Each end of the robot's battery trough needs a closing plate that also carries the charging contacts and sensors. One design must serve both ends; that makes 1,000 a year.

The trough is 186.2 mm wide inside, with its floor at z = 51.9, the plate above it at z = 164 and 2 mm inner bend radii. Positions are from the centre line and, for z, from the ground under the robot:

- contact block: M4 at ±13, z = 110.5
- live contact sleeves, 10 mm diameter, pass through at 0, z = 84 and 137, and must stay well clear of metal
- skirt standoffs: M4 at ±36, z = 84 and 137
- sonar brackets: M4 at ±82, z = 67 and 99
- camera, on either side: M3 screws from inside at ±40, z = 68 and 153, with its cable between them

A kick can put 250 N on the middle. Indoor, dry.

Most neighbours screw into this plate, so thread depth sets its thickness. At 4.76 mm an M4 thread has nearly seven turns, and no nuts are needed inside a closed trough. S235 is cut by laser, then drilled and tapped, and welds to the trough.

The outline is 185.8 mm wide, 0.2 mm clear on each side. Its lower corners are cut back by 5 mm to pass the trough's bends.

The live sleeves run through 22 mm holes, which leaves 6 mm of air around each. Those two holes also make the weakest section: 250 N at mid span gives 11.6 N m over 68 mm of remaining height, about 45 MPa.

Camera screws get 3.4 mm clearance holes, and the cable an 18 mm hole. All holes are symmetrical about the centre line, so the same plate fits front and rear.

The model, in CadQuery:

```python
"""End plate, drawn lying flat: x runs across from the centre line, y is the height above the ground (z in the brief), and the thickness runs along z."""

import cadquery as cq

CLEARANCE = 50
PAD_Z = (84, 137)
REAR_CAMERA_Y = 40
FRONT_SCREW_Y = 36
THIN = 1.9
PLATE = 4.76
CLEAR = {3: 3.4, 4: 4.5, 5: 5.5, 6: 6.6}
BASE_Z = 164
TUB_Y = 95
TUB_FLOOR = CLEARANCE + THIN
BLOCK_SCREW_Y = 13
PAD_MID = sum(PAD_Z) / 2
SONAR_Z = 83
SONAR_FEET = [(82, -16), (82, 16)]
REAR_CAMERA_SCREWS = (68, 153)


def tub_section():
    """The tub's inside, its lower corners cut back to clear the bends."""
    return (
        cq.Sketch()
        .push([(0, (TUB_FLOOR + BASE_Z) / 2)])
        .rect(2 * (TUB_Y - THIN) - 0.4, BASE_Z - TUB_FLOOR)
        .reset()
        .vertices("<Y")
        .chamfer(5)
    )


plate = cq.Workplane("XY").placeSketch(tub_section()).extrude(PLATE)

holes = cq.Workplane("XY").pushPoints([(0, z) for z in PAD_Z]).circle(11)
for s in (-1, 1):
    holes = (
        holes
        .pushPoints([
            (s * BLOCK_SCREW_Y, PAD_MID),
            *[(s * FRONT_SCREW_Y, z) for z in PAD_Z],
            *[(s * y, SONAR_Z + z) for y, z in SONAR_FEET],
        ])
        .circle(2)
        .pushPoints([(s * REAR_CAMERA_Y, z) for z in REAR_CAMERA_SCREWS])
        .circle(CLEAR[3] / 2)
        .pushPoints([(s * REAR_CAMERA_Y, PAD_MID)])
        .circle(9)
    )

result = plate.cut(holes.extrude(PLATE))
```
